Each of the four rotors on our quadcopter turns on a short upright shaft. Please design it; we need 400,000 a year.

Heights are from the pod's underside. Two oil-filled bronze bushes, bore 3 mm and length 3 mm, start at z 9 and z 20.4. The shaft goes in from below through a hole 5.3 mm wide. The rotor pulls up with as much as 0.7 N, and the lower bush must take that. Allow 0.3 mm of end float.

Above the upper bush a plastic gear presses on, bore 2.54 mm, from z 23.55 to 28. A plastic rotor hub follows, bore 2.57 mm at its tight end, where the shaft must stop at z 39.5. An M1.6 screw comes down through the hub and reaches z 37.3. Both plastic pieces must carry 7.5 mN·m without slipping. Speed is up to 5,900 rpm, and the shaft may meet damp grass.

Three diameters on one axis, with the largest at the bottom, suit cold heading from wire: it wastes almost no metal, which counts at 400,000 a year. I use 304 stainless steel because of the damp.

The head is 4.2 mm across and 0.8 mm thick. It bears under the lower bush and takes the thrust, so no clip or washer is needed, and it still passes the 5.3 mm hole. The journal is ground to 2.95 mm, which leaves 0.05 mm in the bushes. It runs from z 8.85 to 23.55, 0.3 mm longer than the span over both bushes; that is the end float.

Above it the neck is 2.6 mm and knurled, so that gear and hub can't slip in their plastic bores. Its end is tapped M1.6 for 3.2 mm, of which the screw uses 2.2 mm. The drilled hole goes to 4.4 mm to give the tap room, and the wall round the thread is 0.5 mm.

CAD program (FreeCAD, mm):

```python
"""Rotor shaft. Its head takes the thrust under the lower bush. The journal is ground; the neck is knurled for wheel and hub, and tapped for the hub's screw."""

import math
import FreeCAD as App
import Part
from FreeCAD import Vector

BUSH_L = 3
LOWER_BUSH_Z = 9
UPPER_BUSH_Z = 20.4
END_FLOAT = 0.3
BEARING_TOP = UPPER_BUSH_Z + BUSH_L
SHAFT_D, SHAFT_TOP, NECK_D, JOURNAL_PLAY, SHAFT_HEAD_D, SHAFT_HEAD_H = 3, 39.5, 2.6, 0.05, 4.2, 0.8
JOURNAL = (LOWER_BUSH_Z - END_FLOAT / 2, BEARING_TOP + END_FLOAT / 2)  # from the head, which takes the thrust, to the wheel's shoulder
THREAD_D, THREAD_L, TAP_DRILL, DRILL_L = 1.6, 3.2, 1.25, 4.4  # M1.6 in the shaft's end


def slope(angle):
    return math.tan(math.radians(angle))


def turned(profile):
    """A profile of (r, z) points revolved about an upright axis."""
    points = [Vector(r, 0, z) for r, z in profile]
    face = Part.Face(Part.makePolygon(points + points[:1]))
    return face.revolve(Vector(0, 0, 0), Vector(0, 0, 1), 360)


def shaft_profile(d):
    """Head, journal of diameter d, and neck."""
    (low, high), head, neck = JOURNAL, SHAFT_HEAD_D / 2, NECK_D / 2
    foot = low - SHAFT_HEAD_H
    return [(0, foot), (head - 0.2, foot), (head, foot + 0.2), (head, low), (d / 2, low), (d / 2, high - 0.1), (neck, high), (neck, SHAFT_TOP - 0.3), (neck - 0.15, SHAFT_TOP), (0, SHAFT_TOP)]


shaft = turned(shaft_profile(SHAFT_D - JOURNAL_PLAY))
floor, drill = SHAFT_TOP - DRILL_L, TAP_DRILL / 2
thread = Part.makeCylinder(THREAD_D / 2, THREAD_L, Vector(0, 0, SHAFT_TOP - THREAD_L))
tap_hole = turned([(0, SHAFT_TOP), (drill, SHAFT_TOP), (drill, floor), (0, floor - drill / slope(59))])

result = shaft.cut(thread).cut(tap_hole)
Part.show(result)
```
